- A flap that keeps rain off a lock handle on an outdoor door. It is lifted with one finger and stays where it is left.
- Datum: the lock's axis and the face of the plate behind it.
- The handle is 60 mm long, upright when locked, and stands 25 mm out.
- The flap turns on two 4 mm pins, 46 mm above the axis and 24 mm out from the plate.
- The pins sit in a ledge 62.4 mm wide that closes the top. Its upper face, 7 mm above the pins, is to stop the flap at 90 degrees.
- A spring washer, 0.8 mm thick as fitted, sits at each end of the ledge. Together they brake with about 50 N mm.
- When shut it rests on the plate, which reaches 41 mm to each side of the axis and 72 mm above and below it.
- 120 a year.

The brake sets the weight. In PA12 with 3 mm walls the flap weighs about 47 g, and raised level it pulls with some 24 N mm, about half of what the washers hold.

It measures 70 x 120 x 34 mm. The inside is 62.4 + 2 x 0.8 = 64 mm wide and 31 deep, 6 mm clear of the handle. Back and top are open, because the ledge closes the top.

The front wall's inner face is 31 - 24 = 7 mm from the pins, so at 90 degrees it lands flat on the ledge. As the flap rises, its upper rear corners swing toward the plate. Left square they would reach 28 mm from the pins, with only 24 available, so the side walls are cut back on a slant there.

The pin holes are 4.5 mm, for free turning. Outer corners are rounded to 5 mm. It is printed and painted, with no tool to pay for.

The part in FreeCAD (millimetres):

```python
"""Lock cover."""

import FreeCAD as App
import Part
from FreeCAD import Vector

COVER_W = 70
COVER_H = 120
COVER_D = 34
COVER_T = 3
KNUCKLE = 7
PIN_D = 4
PIVOT = (COVER_H / 2 - 2 * KNUCKLE, COVER_D - COVER_T - KNUCKLE)

top = COVER_H / 2
points = [(-top, 0), (PIVOT[0] - 1, 0), (top, 7), (top, COVER_D), (-top, COVER_D)]
outline = Part.makePolygon([Vector(-COVER_W / 2, y, z) for y, z in points + points[:1]])
cover = Part.Face(outline).extrude(Vector(COVER_W, 0, 0))

# the front's edges, except at the +y end, and the upright corners at the -y end
front = [e for e in cover.Edges if e.CenterOfMass.y < 1 and e.CenterOfMass.z > 1]
cover = cover.makeFillet(5, front)

inside = Part.makeBox(
    COVER_W - 2 * COVER_T, COVER_H, COVER_D - COVER_T,
    Vector(-COVER_W / 2 + COVER_T, -top + COVER_T, 0),
)
pin_hole = Part.makeCylinder(
    PIN_D / 2 + 0.25, COVER_W + 2, Vector(-COVER_W / 2 - 1, *PIVOT), Vector(1, 0, 0)
)
cover = cover.cut(inside).cut(pin_hole)

result = cover
Part.show(result)
```
